On the side of a 48 V cart, two copper plates meet the spring contacts of a charging dock. This part holds them and insulates them from the steel skin. Origin: its centre, on the skin's outer face.

- Plates: 56 × 44 × 5 mm, corners R6, centred at x ±36. They must stand out as the foremost surface.
- Behind each plate a 12 mm brass post comes through from the back and is screwed to the plate, metal to metal. Its hexagon, 17 across flats, stays behind; from there to the plate the post is 8.1 mm long.
- Skin: 3 mm steel with a window of 110 × 36 mm, and 6.6 mm holes at x ±74, y ±25. M6 cap screws with 12 mm washers; steel sleeves, 10 outside and 4 long, take their clamping force.

Each dock contact presses with up to 50 N and carries 30 A, so the plates get warm. 60 a year.

Warm contacts under steady pressure would make a thermoplastic creep. Phenolic laminate doesn't soften and insulates well. At 60 a year it is milled from 12 mm plate in two set-ups.

The block is 170 × 70 mm, so it covers the window and reaches past the four screws. Each plate lies in a pocket 4 mm deep with 0.2 mm of play all round, and stands 1 mm proud of the face. Between the pockets 15.6 mm of laminate remain.

Holes of 12.2 mm let the posts through to the plates, and the 8 mm of laminate under each plate carry the dock's push. The posts are 0.1 mm longer than that, so their screws clamp only metal.

The fixing holes are 10.2 mm for the sleeves, with 13 mm counterbores 8 mm deep. That leaves 4 mm, the sleeve's length, so the screws clamp steel. Head and washer together are 7.6 mm high and stay below the face, out of the dock's reach. The front edges have a 1 mm chamfer.

CAD program (CadQuery, mm):

```python
"""Charging block."""

import cadquery as cq

CHARGE_BLOCK = (170, 70, 12)
CHARGE_SCREWS = (148, 50)
CONTACT_PITCH = 72
CONTACT_SUNK = 4
CONTACT_POCKET = (56.4, 44.4, 6.2)
CHARGE_SINK, CHARGE_SEAT, CHARGE_SLEEVE, CHARGE_BEVEL = 8, 13, 10, 1
POST_D = 12

CONTACTS = [(s * CONTACT_PITCH / 2, 0) for s in (-1, 1)]

length, width, radius = CONTACT_POCKET
pocket = cq.Sketch().rect(length, width).vertices().fillet(radius)

result = (
    cq.Workplane("XY")
    .box(*CHARGE_BLOCK, centered=(True, True, False))
    .faces(">Z")
    .edges()
    .chamfer(CHARGE_BEVEL)
    .faces(">Z")
    .workplane(origin=(0, 0, 0))
    .pushPoints(CONTACTS)
    .placeSketch(pocket)
    .cutBlind(-CONTACT_SUNK)
    .faces(">Z")
    .workplane(origin=(0, 0, 0))
    .pushPoints(CONTACTS)
    .hole(POST_D + 0.2)
    .faces(">Z")
    .workplane(origin=(0, 0, 0))
    .rarray(*CHARGE_SCREWS, 2, 2)
    .cboreHole(CHARGE_SLEEVE + 0.2, CHARGE_SEAT, CHARGE_SINK)
)
```
